- Tail piece of a quadcopter, carrying its satellite receiver and antennas clear of the body.
- Datum: x from the centre line, y aft, z up from the base plate, in mm.
- Two pillars, 5 across, at (±15.5, 108.5), open from above at assembly. Side covers then come down the same pillars to z = 17.2, their tops at z = 35.8. Ahead of this piece they reach the base plate, with a rear edge that leans from y = 95.1 at z = 0 to y = 98.6 at z = 17.2.
- The base plate and roof end at y = 112.3; the roof's underside is at z = 36.
- GPS module 22 x 20 x 6, its plug needing 11 x 5 at one end. It should see the sky when the craft flies nose-down.
- Two video antennas on SMA sockets, 6.5 holes, one each side; leads come from the body.
- A T-shaped receiver antenna, up to 3.5 thick, spread crosswise.
- Propeller circles, 254 across, centred at (±150, 185).
- 300 a year.

One printed nylon piece replaces several brackets. It sits on the pillars with two fingers, bored 5.4 mm to slip on. They are 17 mm high, so the side covers hold them down with no screw. The play is 0.2 mm under the covers and another 0.2 mm between covers and roof, 0.4 mm in all.

Between the fingers stands a tower 25 mm wide with 2 mm side walls. It is hollow, open below and towards the body, so leads enter freely and powder runs out after printing upright. An SMA hole goes through each side.

The GPS tray slopes down at about 50° towards the tail, so nose-down flight turns the module towards the sky. Its pocket has 0.2 mm of play a side. Two lips, each 0.3 mm over the module's edge, snap over its face, and the floor has an opening for the plug. The plug takes the first 5 mm from the module's upper end, so the opening starts flush with the pocket's upper wall. It measures 11.4 x 5.4 mm, which gives the plug the same 0.2 mm of play a side as the module. An opening 2.5 mm farther down the slope would meet only about half of the plug, and the module couldn't seat.

The receiver antenna lies through 4 mm eyes in the finger ends, which stay more than 6 mm clear of the propeller circles. The antennas themselves may not: the circles begin about 30 mm from the centre line at the eyes and 39 mm at the SMA sockets, and whatever reaches farther out lies within them in plan. Before the first flight, unplug the battery, turn each propeller by hand with its blades pressed down, and re-aim or change any antenna that they come near. The grooves and four short horns carry nothing.

The part in CadQuery (millimetres):

```python
"""Antenna mount."""

from math import dist
import cadquery as cq

POST_D = 5
PLAY = 0.2  # between a printed face and what it slips over
POSTS = [(16, -104.5), (16, -69.5), (15.5, 38.5), (15.5, 108.5)]
SLEEVE_BORE = POST_D + 2 * PLAY
LEAD_IN = 0.4
GROOVE_DEPTH = 0.6
GROOVE_H = 1.8
FORK_H, FORK_FRONT, FORK_RAKE = 17, 95.5, 3.5
JOG_FROM, JOG_TO, JOG_DROP = 105, 110.5, 0.9  # beside the standoff the fork's ribs jog outward and down
FORK_FLANK = [(21.1, FORK_FRONT), (21.1, JOG_FROM), (22.1, JOG_TO), (22.1, 145.5)]
FORK_PLAN = [(0, 104.5), (10.5, 104.5), (14, FORK_FRONT), *FORK_FLANK, (19.3, FORK_FLANK[-1][1], 1), (13.5, 127.5, 3), (0, 126)]
FORK_SIDE = [(FORK_FRONT, 0), (113, 0), (118, 2), (FORK_FLANK[-1][1], 2, 3), (FORK_FLANK[-1][1], 8.5, 3), (127, FORK_H, 5), (FORK_FRONT + FORK_RAKE, FORK_H)]
FORK_BEVEL = 2
FORK_GROOVES, FORK_GROOVE_END, FORK_GROOVE_H, FORK_GROOVE_DEPTH, FORK_RIM = (5.3, 9.1, 12.9), 134, 2.3, 1.5, 2
FORK_HOLLOW, FORK_HOLLOW_H = [(12.5, 114, 1), (18, 114, 1), (18, 127, 1.2), (12.5, 124, 1)], 14.5  # open below
EYE, EYE_D = (141.6, 5.8), 4  # T-shaped receiver antenna
TOWER_W, TOWER_Y, TOWER_BEVEL = 25, 116, 1.8
TOWER_TOP, TRAY_TOP, TRAY_LOW = (130, 37), (137, 33.5), (154.7, 12.8)
TOWER_SIDE = [(TOWER_Y, 2.5), (126.5, 2.5), (129, 16, 2), (138.5, 16, 4), (149, 8, 1), (*TRAY_LOW, 1), (*TRAY_TOP, 2),
              (*TOWER_TOP, 2), (TOWER_Y, 32.5, 2)]
TOWER_ROOM_W, TOWER_WALL, TOWER_BROW, TOWER_ROOM_END = 21, 2, 22, 131  # open below and toward the body
GPS_W, GPS_L, GPS_T, GPS_DOWN = 20, 22, 6, 0.8  # the module
GPS_LIP, GPS_LIP_T, GPS_LIP_L, TRAY_FLOOR = 0.3, 1, 10, 1.5  # a lip on each side snaps over its face
GPS_PLUG = (11, 5)  # its six-pin plug, flush with the module's upper end
SMA_HOLE, SMA_AT = 6.5, (123, 24.5)  # an SMA antenna socket in each side
HORNS = [((10.9, 121.3, 31), (16.8, 123.5, 38.2)), ((7.5, 129.6, 35), (8.8, 132.6, 41.2))]  # root and tip
HORN_ROOT_D, HORN_D, HORN_TIP_D, HORN_FOOT = 4.4, 2.3, 3, 3.4
TOWER_GROOVES, TOWER_GROOVE_AT, TOWER_GROOVE_STEP, TOWER_GROOVE_L = 4, (139.5, 20.5), (-2.3, 3.2), 11.5
TRAY_PANEL = [(142, 16.8), (149, 11), (150.5, 16.8)]


def outline(corners, plane="XY"):
    sketch = cq.Sketch().polygon([c[:2] for c in (*corners, corners[0])])
    for radius in sorted({c[2] for c in corners if len(c) > 2}):
        spots = [c[:2] for c in corners if c[2:] == (radius,)]
        sketch = (
            sketch.reset()
            .vertices()
            .filter(lambda v: any(dist(v.toTuple()[:2], spot) < 0.001 for spot in spots))
            .fillet(radius)
        )
    return cq.Workplane(plane).placeSketch(sketch.reset())


def slope(high, low):
    """The outer face of the tower between two points of its side view, with its origin in the middle."""
    high, low = cq.Vector(0, *high), cq.Vector(0, *low)
    down = (low - high).normalized()
    return cq.Plane(origin=(low + high) * 0.5, xDir=(1, 0, 0), normal=(0, -down.z, down.y))


def tower_room():
    """Side view of the hollow under the tower's roof and the tray's floor."""
    roof, tray = slope(TOWER_SIDE[-1][:2], TOWER_TOP), slope(TRAY_TOP, TRAY_LOW)
    ceiling, back = roof.origin - roof.zDir * TOWER_WALL, tray.origin - tray.zDir * (GPS_T + GPS_LIP_T + TRAY_FLOOR)

    def under(point, face, y):
        return y, point.z - (y - point.y) * face.zDir.y / face.zDir.z

    front = TOWER_Y + TOWER_WALL
    sill = back + tray.yDir * (GPS_L / 2 + GPS_DOWN + TRAY_FLOOR)
    return [(FORK_FRONT, 0), (sill.y, 0), (sill.y, sill.z), under(back, tray, TOWER_ROOM_END), under(ceiling, roof, TOWER_ROOM_END - TOWER_WALL),
            under(ceiling, roof, front), (front, TOWER_BROW), (FORK_FRONT, TOWER_BROW)]


def fork_grooves():
    """The three grooves of the left finger: of one depth in its flank, and jogged with it."""
    skin = [(x - FORK_GROOVE_DEPTH, y) for x, y in FORK_FLANK] + [(x + 1, y) for x, y in reversed(FORK_FLANK)]
    grooves = cq.Workplane()
    for z in FORK_GROOVES:
        rake = FORK_RAKE * z / FORK_H
        line = [(FORK_FRONT + FORK_RIM + rake, z), (JOG_FROM, z), (JOG_TO, z - JOG_DROP), (FORK_GROOVE_END - rake, z - JOG_DROP)]
        upper, lower = [[(y, h + side * FORK_GROOVE_H / 2, 0.8) for y, h in line] for side in (1, -1)]
        grooves = grooves.union(outline(lower + upper[::-1], "YZ").extrude(FORK_FLANK[-1][0] + 1))
    return grooves.intersect(outline(skin).extrude(FORK_H))


width, tray = FORK_FLANK[-1][0], slope(TRAY_TOP, TRAY_LOW)
bevel = [(width - FORK_BEVEL, 0), (width + 1, 0), (width + 1, FORK_BEVEL + 1)]
top_bevel = [(TOWER_W / 2 - TOWER_BEVEL, 0), (TOWER_W / 2, -TOWER_BEVEL), (TOWER_W / 2 + 1, 1)]

# Left finger of the fork, with its grooves, eye and sleeve
sleeve = cq.Plane(origin=(*POSTS[3], 0), xDir=(1, 0, 0), normal=(0, 0, -1))
part = (
    outline(FORK_PLAN).extrude(FORK_H)
    .intersect(outline(FORK_SIDE, "YZ").extrude(width + 1))
    .cut(outline(bevel, "XZ").extrude(-TRAY_LOW[0]))
    .cut(outline(FORK_HOLLOW).extrude(FORK_HOLLOW_H))
    .cut(fork_grooves())
    .copyWorkplane(cq.Workplane(sleeve))
    .cskHole(SLEEVE_BORE, SLEEVE_BORE + 2 * LEAD_IN, 90)
    .copyWorkplane(cq.Workplane("YZ", origin=(width, 0, 0)))
    .pushPoints([EYE])
    .hole(EYE_D)
)

# Left half of the tower, with its grooves and horns
part = part.union(outline(TOWER_SIDE, "YZ").extrude(TOWER_W / 2))
for face in (slope(TOWER_SIDE[-1][:2], TOWER_TOP), slope(TOWER_TOP, TRAY_TOP)):
    section = cq.Plane(origin=face.origin, xDir=face.xDir, normal=face.yDir * -1)
    part = part.cut(outline(top_bevel, section).extrude(10, both=True))
flank = cq.Workplane("YZ", origin=(TOWER_W / 2, 0, 0))
part = part.cut(
    flank.pushPoints([
        (TOWER_GROOVE_AT[0] + TOWER_GROOVE_STEP[0] * row, TOWER_GROOVE_AT[1] + TOWER_GROOVE_STEP[1] * row)
        for row in range(TOWER_GROOVES)
    ])
    .slot2D(TOWER_GROOVE_L, GROOVE_H)
    .extrude(-GROOVE_DEPTH)
)
part = part.cut(outline(TRAY_PANEL, flank.plane).extrude(-GROOVE_DEPTH))
for root, tip in HORNS:
    start = cq.Vector(*root)
    axis = (cq.Vector(*tip) - start).normalized()
    foot = cq.Solid.makeCone(HORN_ROOT_D / 2, HORN_D / 2, HORN_FOOT, start, axis)
    horn = cq.Solid.makeCone(HORN_D / 2, HORN_TIP_D / 2, dist(root, tip) - HORN_FOOT, start + axis * HORN_FOOT, axis)
    part = part.union(cq.Workplane(obj=foot)).union(cq.Workplane(obj=horn))
part = part.mirror("YZ", union=True)

# Room for the sockets and leads
part = part.cut(outline(tower_room(), "YZ").extrude(TOWER_ROOM_W / 2, both=True))
part = part.cut(cq.Workplane("YZ").pushPoints([SMA_AT]).circle(SMA_HOLE / 2).extrude(width, both=True))

# GPS tray, with the way for the plug in its floor and a lip on each side
module = (
    cq.Sketch()
    .push([(0, GPS_DOWN)])
    .rect(GPS_W + 2 * PLAY, GPS_L + 2 * PLAY)
    .reset()
    .vertices()
    .fillet(0.5)
    .reset()
)
plug = (
    cq.Sketch()
    .push([(0, GPS_DOWN + GPS_PLUG[1] / 2 - GPS_L / 2)])
    .rect(GPS_PLUG[0] + 2 * PLAY, GPS_PLUG[1] + 2 * PLAY)
    .reset()
    .vertices()
    .fillet(0.5)
    .reset()
)
part = part.cut(cq.Workplane(tray).placeSketch(module).extrude(-GPS_T - GPS_LIP_T))
part = part.cut(cq.Workplane(tray).placeSketch(plug).extrude(-GPS_T - GPS_LIP_T - 2 * TRAY_FLOOR))
section = cq.Plane(origin=tray.origin + tray.yDir * GPS_DOWN, xDir=tray.xDir, normal=tray.yDir * -1)
for side in (1, -1):
    wall, crest = side * (GPS_W / 2 + PLAY), side * (GPS_W / 2 - GPS_LIP)
    lip = outline([(wall, 0), (crest, -GPS_LIP_T), (wall, -GPS_LIP_T)], section)
    part = part.union(lip.extrude(GPS_LIP_L / 2, both=True))

result = part
```
